- Needed: 8,000 a year, four in each delivery robot.
- Four posts carry a lifting unit's 5 mm plate above the robot's base plate. They are the only link between the two.
- Datum: the base plate's top face. The lift plate's underside lies 51 mm above it, and the two must stay parallel.
- Each plate has a 6.6 mm hole on the post's axis for an M6 screw. The lower screw reaches up to 12 mm into the post, the upper one 11 mm.
- Compression 210 N at rest and 420 N over bumps; 25 N sideways at the top when the robot brakes.
- Indoors, dry.

The length is given, so what I choose is the section and the ends. A round bar, faced and tapped at both ends on the lathe, gives square faces and a true length without further work. I take 6061-T6, which turns cleanly and holds an M6 thread.

The diameter follows from the seats, not from strength. At 16 mm, with 0.5 mm chamfers, each end leaves a ring 4.2 mm wide around the 6.6 mm hole, about 142 mm². Bumps load it with 420 / 142 = 3 MPa. The sideways 25 N over 51 mm gives 1.3 N m, about 3 MPa in the bored section.

The threads are 15 mm deep, so the longest screw stops 3 mm short. The tap drills run on to 18 mm plus their points, which leaves 12 mm of solid metal in the middle. Both ends are alike, so the post cannot go in upside down.

CAD program (build123d, mm):

```python
"""Base post."""

from build123d import *

PITCH = {3: 0.5, 4: 0.7, 5: 0.8, 6: 1, 8: 1.25, 10: 1.5}
RUN_OUT = 3  # pitches that a tap drill goes past the thread
MAIN_LOW = 100
MAIN_T = 5
MAIN_TOP = MAIN_LOW + MAIN_T
POST_D, POST_THREAD = 16, 15
LIFT_LOW = 156


def polygon(plane, corners):
    """Corners are (u, v) or (u, v, radius)."""
    turn = sum(a[0] * b[1] - a[1] * b[0] for a, b in zip(corners, [*corners[1:], corners[0]]))
    with BuildSketch(plane) as sketch:
        Polygon(*[c[:2] for c in (corners if turn > 0 else corners[::-1])], align=None)
        for u, v, r in (c for c in corners if len(c) == 3):
            fillet(sketch.vertices().sort_by_distance((u, v, 0))[0], r)
    return sketch.sketch


def turned(profile):
    """Revolves (diameter, z) corners about z."""
    revolve(polygon(Plane.XZ, [(d / 2, *rest) for d, *rest in profile]), Axis.Z)


def post(d, length):
    """Profile of a round post with an M6 thread in each end."""
    deep, core = POST_THREAD + RUN_OUT * PITCH[6], 6 - PITCH[6]
    end = [(0, deep + 0.3 * core), (core, deep), (core, POST_THREAD), (6, POST_THREAD), (6, 0), (d - 1, 0), (d, 0.5)]
    return end + [(size, length - z) for size, z in end[::-1]]


BASE_POST = post(POST_D, LIFT_LOW - MAIN_TOP)
profile = BASE_POST

with BuildPart() as piece:
    turned(profile)

result = piece.part
```
